Ropes from winches move the elbow and the wrist of a rover's arm. Each joint has one of these wheels, so two are needed a year.

Datum: the joint's axis and the face that the wheel is fixed to.
- The rope is 2.4 mm thick and runs at a radius of 36 mm, 5 mm from the fixing face. A 7 mm ball is swaged on its middle and must not slip round.
- The moved link is fixed with three M4 screws on a 40 mm circle.
- The joint's 12 mm pin must turn with the wheel, since it drives a position sensor.
- At the elbow, a fixed flange stands 10 mm from the fixing face.
- Worst torque: 37.5 N·m, at the motor's current limit.
- Travel up to 180°. Sand and dust.

At 36 mm, 37.5 N·m is a rope pull of 1.04 kN. Friction in a groove can't be trusted with that, so the ball sits in a radial pocket 7.1 mm wide. The groove is only 2.8 mm wide, and the ball can't leave the pocket along it.

The wheel is 76 mm across, which gives the rope flanges, and 9.9 mm thick, so that it passes the fixed flange by 0.1 mm. Three M4 threads take the link's screws. Each carries 37.5 / (3 × 0.02) = 625 N.

The bore is reamed to 12 mm. A set screw locks the pin; it goes in from the rim through a 4.5 mm hole, since the faces are covered once the joint is together. That hole stands 20° from the ball's pocket.

I turn it from 6061-T6 bar and drill the holes in a jig. One pattern serves both joints.

CAD program (CadQuery, mm):

```python
"""Pulley."""

import cadquery as cq

PIN_D = 12
ROPE_D = 2.4  # a 7 x 19 wire rope
PULLEY_R, PULLEY_T, PULLEY_BOLT_R = 36, 9.9, 20
BALL_D = 7
PULLEY_SET_ANGLE, BALL_ANGLE = 60, 40

EDGE = 0.5
OUTSIDE_R = PULLEY_R + 2
GROOVE_R = PULLEY_R - ROPE_D / 2
GROOVE_START, GROOVE_END = PULLEY_T / 2 - 1.4, PULLEY_T / 2 + 1.4


def drill(angle, d, depth):
    """A blind hole in from the rim, which ends in the drill's point."""
    r, floor = d / 2, OUTSIDE_R - depth
    return (
        cq.Workplane("XY", origin=(0, 0, PULLEY_T / 2))
        .polyline([(OUTSIDE_R, 0), (OUTSIDE_R, r), (floor, r), (floor - 0.6 * r, 0)])
        .close()
        .revolve(360, (0, 0, 0), (1, 0, 0))
        .rotate((0, 0, 0), (0, 0, 1), angle)
    )


# section (radius, height) with the rope's groove
pulley = (
    cq.Workplane("XZ")
    .polyline([
        (PIN_D / 2, 0),
        (OUTSIDE_R - EDGE, 0),
        (OUTSIDE_R, EDGE),
        (OUTSIDE_R, GROOVE_START),
        (GROOVE_R, GROOVE_START),
        (GROOVE_R, GROOVE_END),
        (OUTSIDE_R, GROOVE_END),
        (OUTSIDE_R, PULLEY_T - EDGE),
        (OUTSIDE_R - EDGE, PULLEY_T),
        (PIN_D / 2, PULLEY_T),
    ])
    .close()
    .revolve(360, (0, 0, 0), (0, 1, 0))
)

# bolts
pulley = (
    pulley.faces(">Z")
    .workplane(origin=(0, 0, 0))
    .polarArray(PULLEY_BOLT_R, 0, 360, 3)
    .hole(4)
)

# takes the rope's ball
pulley = pulley.cut(drill(BALL_ANGLE, BALL_D + 0.1, 4))

# set screw: a clearance hole from the rim, then the thread into the bore
set_thread = (
    cq.Workplane("YZ", origin=(4, 0, PULLEY_T / 2))
    .circle(4 / 2)
    .extrude(14)
    .rotate((0, 0, 0), (0, 0, 1), PULLEY_SET_ANGLE)
)
pulley = pulley.cut(drill(PULLEY_SET_ANGLE, 4.5, PULLEY_R - 16)).cut(set_thread)

result = pulley
```
